A drone's leg meets its skid at a right angle, and two of these parts, face to face, join them. Both are aluminium tubes 18 mm in diameter. From the crossing of their axes, the leg's end stops 9.2 mm up, the ground is 15 mm below the skid's axis, and a foam cushion on the skid begins 23 mm to one side.

In a 3 g landing each joint passes 184 N, and the skid must neither turn nor slide off when it drags through stubble. Fitters close the joint with hand tools, and mud and fertiliser reach it. The aircraft are built at a rate that takes 4,000 of these parts a year.

Landing pushes the leg down toward the skid. Its end is only 0.2 mm from the skid's surface, so a hard blow soon passes from tube to tube and the joint mainly keeps them together. That makes a moulded clamp in PA6-GF30 sufficient.

Both halves come from one mould. Each has a 3 mm pilot in a boss on one side of the leg and a clearance hole on the other, so two identical pieces take each other's 3.5 mm tapping screws, with about 9 mm of thread. The joint faces stop 0.3 mm short of the middle, and the screws squeeze the tubes before the halves touch.

The collar is 25 mm across, with a 3.5 mm wall, and stays 2.5 mm off the ground. It is 44 mm long, 22 to each side, and ends 1 mm before the cushion. The leg's branch is 38 mm high. A 3.2 mm web in the corners carries the screws.

The model, in build123d:

```python
"""Tee half. Two of these, face to face, clamp a leg (y) to a skid (x); each takes the other's screw."""

import math
from build123d import *

CLAMP_GAP = 0.3  # each half of a split clamp stops this short of the middle
LEG_D = 18
COLLAR_D = 25
TEE_L, TEE_H, TEE_SCREW, TEE_WEB, TEE_BOSS_D, TEE_BOSS_H, TEE_PILOT = 44, 38, 16.5, 3.5, 7.5, 10, 3
CUT = Mode.SUBTRACT


def pin(d, a, b, draft=0.0):
    """A cylinder from a to b; with draft it narrows toward b."""
    way = Vector(b) - Vector(a)
    plane, less = Plane(a, z_dir=way), way.length * math.tan(math.radians(draft))
    return Solid.make_cone(d / 2, d / 2 - less, way.length, plane) if draft else Solid.make_cylinder(d / 2, way.length, plane)


def rod(d, a, b, draft=0.0, mode=Mode.ADD):
    add(pin(d, a, b, draft), mode=mode)


def posts(d, points, z0, z1, draft=0.0, mode=Mode.ADD):
    add([pin(d, (x, y, z0), (x, y, z1), draft) for x, y in points], mode=mode)


def holes(d, points, z0, z1, draft=0.0):
    posts(d, points, z0, z1, draft, CUT)


def outline(points, plane=Plane.XY, corner=0.0):
    """A closed polygon as a sketch, with rounded corners."""
    points = list(points)
    if sum(a[0] * b[1] - b[0] * a[1] for a, b in zip(points, points[1:] + points[:1])) < 0:
        points.reverse()
    with BuildSketch(plane) as sketch:
        Polygon(*points, align=None)
        if corner:
            fillet(sketch.vertices(), corner)
    return sketch.sketch


def block(x0, x1, y0, y1, z0, z1, draft=0.0, corner=0.0, mode=Mode.ADD):
    """A box; with draft it narrows from z0 toward z1."""
    base = outline([(x0, y0), (x1, y0), (x1, y1), (x0, y1)], Plane.XY.offset(z0), corner).face()
    extrude(base if z1 > z0 else -base, abs(z1 - z0), taper=draft, mode=mode)


def tee_seats(reach=TEE_H):
    with BuildPart() as seats:
        rod(LEG_D, (-reach, 0, 0), (reach, 0, 0))
        rod(LEG_D, (0, 0, 0), (0, reach, 0))
    return seats.part


edge = TEE_SCREW + 4.5
with BuildPart() as tee:
    rod(COLLAR_D, (-TEE_L / 2, 0, 0), (TEE_L / 2, 0, 0))
    rod(COLLAR_D - 0.5, (0, 0, 0), (0, TEE_H, 0))
    block(-TEE_L / 2, TEE_L / 2, -COLLAR_D, TEE_H, CLAMP_GAP, COLLAR_D, 1, mode=Mode.INTERSECT)
    block(-edge, edge, 0, edge, CLAMP_GAP, TEE_WEB, 1, 4.5)
    posts(TEE_BOSS_D, [(-TEE_SCREW, TEE_SCREW)], CLAMP_GAP, TEE_BOSS_H, 1)
    add(tee_seats(), mode=CUT)
    holes(TEE_PILOT, [(-TEE_SCREW, TEE_SCREW)], 0, TEE_BOSS_H)
    holes(3.8, [(TEE_SCREW, TEE_SCREW)], 0, TEE_WEB)

result = tee.part
```
